A forearm prosthesis carries its battery behind an opening in a tapered shell. This lid closes the opening and keeps the pack from rattling. Axes: z along the forearm, from the tips of the socket's elbow wings toward the wrist, y out from its axis through the middle of the opening.

- Opening: 38 mm wide, from z = 132 to 220, corners of 5 mm radius. A ledge 1.4 mm wide lies 1.8 mm under the shell's outside.
- Outside radius of the shell: 43 mm at z = 118, 36.6 at 146, 31.6 at 171, 27.8 at 202 and 26.3 at 225. The lid continues it.
- Screws: two countersunk, 3.5 mm with 6.5 mm heads, square to the surface at z = 137.5 and 214.5. Each bites into a lug of the shell, 8 mm wide and level with the ledge.
- Battery: 50 g, outer face at y = 14, middle at z = 172. It lies in a tray on a foam pad of 20 x 36 x 3 mm. A second such pad, bonded to the lid, must be squeezed by about 1 mm.
- Clothing must not catch. Sweat and knocks.
- 300 a year, each to its own shell.

The lid has to continue a shell that differs for every wearer, so it is printed in PA12 from the same surface and needs no tool.

The skin is 1.8 mm thick and lies flush on the ledge, with 0.3 mm of gap all round. The screw heads sink 0.3 mm below the surface, so nothing stands out to catch a sleeve.

The shell curves and tapers away from the flat battery, so foam stuck straight to the skin would press unevenly or not at all. A bridge fills that space: a channel 20 mm wide and 36 long, with 1.5 mm walls and a flat floor at y = 16.1. The gap to the battery is then 2.1 mm, and the 3 mm foam is squeezed by 0.9. The channel is hollow and open at both ends, which saves weight and lets loose powder out after printing.

The model, in build123d:

```python
"""Battery hatch."""

from bisect import bisect
from build123d import *

CUT, KEEP = Mode.SUBTRACT, Mode.INTERSECT
SOCKET_LENGTH = 245  # from the tips of the elbow wings
GAP = 0.3
SOCKET_WALL = 2.2
SHELL_RIM = 56
SOCKET_LINE = [(SHELL_RIM, 48), (85, 47.4), (118, 43), (146, 36.6), (171, 31.6), (202, 27.8), (225, 26.3), (SOCKET_LENGTH, 26)]  # (z, r)
BATTERY = (34, 13, 52)
BATTERY_Y = 7.5
BATTERY_Z = 146
TRAY_WALL = 1.5
BATTERY_PAD, PAD_SQUEEZE = (20, 3, 36), 0.9
HATCH_W = 38
HATCH_Z = (132, 220)
HATCH_T = 1.8
HATCH_SCREW_IN = 5.5
SOCKET_SCREW_HEAD = 6.5
SOCKET_SCREW_HOLE = 3.7


def both(width, middle=0):
    return middle - width / 2, middle + width / 2


def figure(corners):
    """A sketch through corners (u, v) or (u, v, radius)."""
    turn = sum(a[0] * b[1] - a[1] * b[0] for a, b in zip(corners, [*corners[1:], corners[0]]))
    with BuildSketch() as sketch:
        Polygon(*[tuple(c[:2]) for c in corners][:: 1 if turn > 0 else -1], align=None)
        for corner in corners:
            if len(corner) > 2:
                fillet(sketch.vertices().sort_by_distance((*corner[:2], 0))[0], corner[2])
    return sketch.sketch


def oblong(us, vs, radius=0):
    return figure([(u, v, radius)[: 3 if radius else 2] for u, v in ((us[0], vs[0]), (us[1], vs[0]), (us[1], vs[1]), (us[0], vs[1]))])


def along(axis, span, sketch, mode=Mode.ADD, frame=Location()):
    """Extrudes a sketch over a span of an axis. The sketch lies in (y, z) for x, (x, z) for y and (x, y) for z."""
    low, high = sorted(span)
    plane = {"x": Plane.YZ.offset(low), "y": Plane.XZ.offset(-high), "z": Plane.XY.offset(low)}[axis]
    place = frame * plane.location
    return extrude(sketch.moved(place), high - low, dir=Plane(place).z_dir, mode=mode)


def turned(profile, mode=Mode.ADD, frame=Location()):
    """Revolves (r, z) corners about the frame's z."""
    return revolve(figure(profile).moved(frame * Plane.XZ.location), Axis(frame), mode=mode)


def countersunk(frame, head_d, hole_d, depth):
    """A 90 degree countersunk hole, from the frame's origin down its z."""
    turned([(0, 2), (head_d / 2, 2), (head_d / 2, 0), (hole_d / 2, (hole_d - head_d) / 2), (hole_d / 2, -depth), (0, -depth)], CUT, frame)


def blend(rows, z):
    """The row at z, on curves that pass through the given rows and never overshoot them."""
    rates = [[(v - u) / (b[0] - a[0]) for u, v in zip(a, b)] for a, b in zip(rows, rows[1:])]
    slopes = [rates[0], *([2 * p * q / (p + q) if p * q > 0 else 0 for p, q in zip(a, b)] for a, b in zip(rates, rates[1:])), rates[-1]]
    k = min(max(bisect([r[0] for r in rows], z) - 1, 0), len(rows) - 2)
    h = rows[k + 1][0] - rows[k][0]
    t = (z - rows[k][0]) / h
    return [(1 + 2 * t) * (1 - t) ** 2 * a + t * (1 - t) ** 2 * h * p + t * t * (3 - 2 * t) * b + t * t * (t - 1) * h * q
            for a, b, p, q in zip(rows[k], rows[k + 1], slopes[k], slopes[k + 1])]


def on_shell(angle, z, proud=-GAP):
    """A frame at the shell's outside: its z points out, and its y toward the wrist."""
    r = blend(SOCKET_LINE, z)[1]
    taper = (blend(SOCKET_LINE, z - 1)[1] - blend(SOCKET_LINE, z + 1)[1]) / 2
    return Rot(0, 0, angle) * Plane((r, 0, z), x_dir=(0, 1, 0), z_dir=(1, 0, taper)).offset(proud).location


HATCH_SCREWS = [on_shell(90, HATCH_Z[0] + HATCH_SCREW_IN), on_shell(90, HATCH_Z[1] - HATCH_SCREW_IN) * Rot(0, 0, 180)]
TRAY_FLOOR, PAD_BACK = both(BATTERY[1] + 2 * (BATTERY_PAD[1] - PAD_SQUEEZE), BATTERY_Y)  # the battery is squeezed between two foam pads


def spun(line, mode=Mode.ADD):
    """Revolves all that lies inside a smooth line through (r, z) points."""
    with BuildSketch(Plane.XZ, mode=Mode.PRIVATE) as half:
        with BuildLine():
            Spline(*line)
            Polyline(line[-1], (0, line[-1][1]), (0, line[0][1]), line[0])
        make_face()
    revolve(half.sketch, Axis.Z, mode=mode)


def forearm(depth, mode=Mode.ADD, top=SOCKET_LENGTH):
    """All that lies deeper than depth under the shell's outside."""
    spun([(r - depth, z) for z, r in (blend(SOCKET_LINE, SHELL_RIM + (top - SHELL_RIM) * k / 16) for k in range(17))], mode)


def hatch_outline(room=0):
    return oblong(both(HATCH_W + 2 * room), (HATCH_Z[0] - room, HATCH_Z[1] + room), 5 + room)


width, _, length = BATTERY_PAD
with BuildPart() as hatch:
    along("y", (0, 50), hatch_outline(-GAP))
    forearm(HATCH_T, CUT)
    # a bridge carries the foam that holds the battery in its tray
    with BuildPart():
        for inset, mode in ((0, Mode.ADD), (TRAY_WALL, CUT)):
            along("z", both(length, BATTERY_Z + BATTERY[2] / 2), oblong(both(width - 2 * inset), (PAD_BACK + inset, 50)), mode)
    forearm(0, KEEP)
    for place in HATCH_SCREWS:
        countersunk(place, SOCKET_SCREW_HEAD, SOCKET_SCREW_HOLE, 2 * SOCKET_WALL)

result = hatch.part
```
